The plastic clamp that grips a prosthesis's shank tube is closed by one M8 × 40 screw of 316 stainless steel. The part wanted here receives the screw's thread on the far side and spreads its force over the plastic.

Origin at the screw's axis; x rearward, z up.

- Seat: a flat pad from x −6.7 to 7.5 and from z −16.5 to 14.7, its lower rear corner rounded to 14 mm, bounded in front by an upright step about 2.7 mm high.
- The pad is weakened by a 9 mm screw hole and by two pockets, of about 42 and 26 mm².
- From the underside of the screw's head to the pad is 32 mm.
- Screw force: 6.5 kN, at a tightening torque of 12 N m.
- The part must not turn while the screw is tightened with one key.
- Its outer face lies under a trouser leg.
- The clamp is opened at each refit, often after salt water. Yearly need: 1,500.

A loose nut would need a second spanner and would dig into the plastic. A threaded plate avoids both. It is laser-cut from 316, which stands salt water, then tapped M8. Screw and plate are of the same stainless steel, and their threads would gall if they ran dry: the screw gets anti-seize paste at assembly and again at each refit. Thread lock would not set in the paste, so the screw is one with a nylon locking patch, and is replaced once the patch no longer drags in the thread. Dry, the 12 N m would also give less than the 6.5 kN.

It measures 13.5 × 28.5 mm. The long straight front edge lies 0.2 mm from the pad's step, so the plate turns only until it meets the step. After the hole and pockets, about 220 mm² bears on the plastic: 6,500 / 220 = 30 MPa.

The plate is 8 mm thick. That gives the thread a full diameter of engagement, makes the plate stiff across the pockets, and lets the 40 mm screw end flush with its outer face.

The lower rear corner has a radius of 11 mm, to stay within the pad's round corner; the upper one has 3 mm. The outer edges are milled with a 1.2 mm chamfer for the cloth.

The model, in CadQuery:

```python
"""Nut plate, laid flat: x rearward, y up (the brief's z), z outward from the pad, with the origin on the screw's axis at the pad's face."""

import cadquery as cq

CLAMP_PLATE = [(-6.5, -14.5, 1.5), (7, -14.5, 11), (7, 14, 3), (-6.5, 14, 1.5)]
NUT_PLATE_T = 8
NUT_PLATE_BEVEL = 1.2

plate = cq.Workplane("XY").polyline([(x, y) for x, y, _ in CLAMP_PLATE]).close().extrude(NUT_PLATE_T)
for x, y, r in CLAMP_PLATE:
    plate = plate.edges(cq.selectors.NearestToPointSelector((x, y, NUT_PLATE_T / 2))).fillet(r)

plate = plate.faces(">Z").edges().chamfer(NUT_PLATE_BEVEL)
plate = plate.faces(">Z").workplane(origin=(0, 0, 0)).hole(2 * 4)

result = plate
```
